Design the upright between the two plates of a welding robot's pedestal, 150 a year. From the foot plate's upper face as datum, the top plate's underside lies at 327 mm; both plates are welded on, and the robot's four M16 screws pass through the top plate on a 300 mm square about the centre, their ends standing 2 mm out below. The robot tips the pedestal with up to 1,200 N m when it brakes, its wire tip works up to 1.5 m away, and the whole arm is meant to repeat within 0.1 mm, in a dusty indoor workshop.

Strength is no issue here; tilt is. A 250 × 250 × 8 mm square hollow section has a second moment of about 73 × 10⁶ mm⁴. Under 1,200 N m its top turns by 1.2 × 10⁶ × 327 / (210,000 × 73 × 10⁶) = 0.026 mrad, which is 0.04 mm at the wire tip. A 150 mm section of the same wall would give about 0.2 mm, more than the whole allowance.

The size also has an upper limit. The screw ends come out diagonally beyond the column's corners, with 34 mm left for the weld; a 300 mm section would run into them.

S235 section is sawn square to 327 mm and welded all round. A closed section resists the robot's turning torque as well as its tipping. Facing of the top plate after welding takes out any error of the saw cut.

The part in build123d (millimetres):

```python
"""Pedestal column."""

import math
from collections import namedtuple
from build123d import *

FOOT_Z = 535  # robot foot above the floor


def outline(*points):
    """A face through corners (x, y) or (x, y, radius), counter-clockwise."""
    spots, runs = [Vector(p[0], p[1]) for p in points], []
    for k, spot in enumerate(spots):
        a, b = (spots[k - 1] - spot).normalized(), (spots[(k + 1) % len(spots)] - spot).normalized()
        if len(points[k]) > 2 and points[k][2]:
            r, half = points[k][2], math.acos(a.dot(b)) / 2
            runs.append([spot + a * (r / math.tan(half)), spot + (a + b).normalized() * (r / math.sin(half) - r), spot + b * (r / math.tan(half))])
        else:
            runs.append([spot])
    return closed(runs)


def closed(runs):
    """Corners and three-point arcs, joined by straight lines."""
    edges = []
    for run, following in zip(runs, runs[1:] + runs[:1]):
        if len(run) == 3:
            edges.append(Edge.make_three_point_arc(*run))
        if (following[0] - run[-1]).length > 1e-6:
            edges.append(Edge.make_line(run[-1], following[0]))
    return Face(Wire(edges))


def rect(x0, x1, y0, y1, r=0):
    return outline((x0, y0, r), (x1, y0, r), (x1, y1, r), (x0, y1, r))


def centred(w, h, r=0, x=0, y=0):
    return rect(x - w / 2, x + w / 2, y - h / 2, y + h / 2, r)


def pad(plane, shape, height, taper=0, mode=Mode.ADD):
    extrude(plane * shape, height, dir=plane.z_dir, taper=taper, mode=mode)


def cut(plane, shape, height):
    pad(plane, shape, height, mode=Mode.SUBTRACT)


Section = namedtuple("Section", "w h wall length")
DECK_Z = 150
PEDESTAL_T = 30
PEDESTAL_TOP_T = 28  # faced after welding
COLUMN = Section(250, 250, 8, FOOT_Z - DECK_Z - PEDESTAL_T - PEDESTAL_TOP_T)
s = COLUMN

with BuildPart() as piece:
    pad(Plane.XY, centred(s.w, s.h, 2 * s.wall), s.length)
    if s.wall:
        cut(Plane.XY, centred(s.w - 2 * s.wall, s.h - 2 * s.wall, s.wall), s.length)

result = piece.part
```
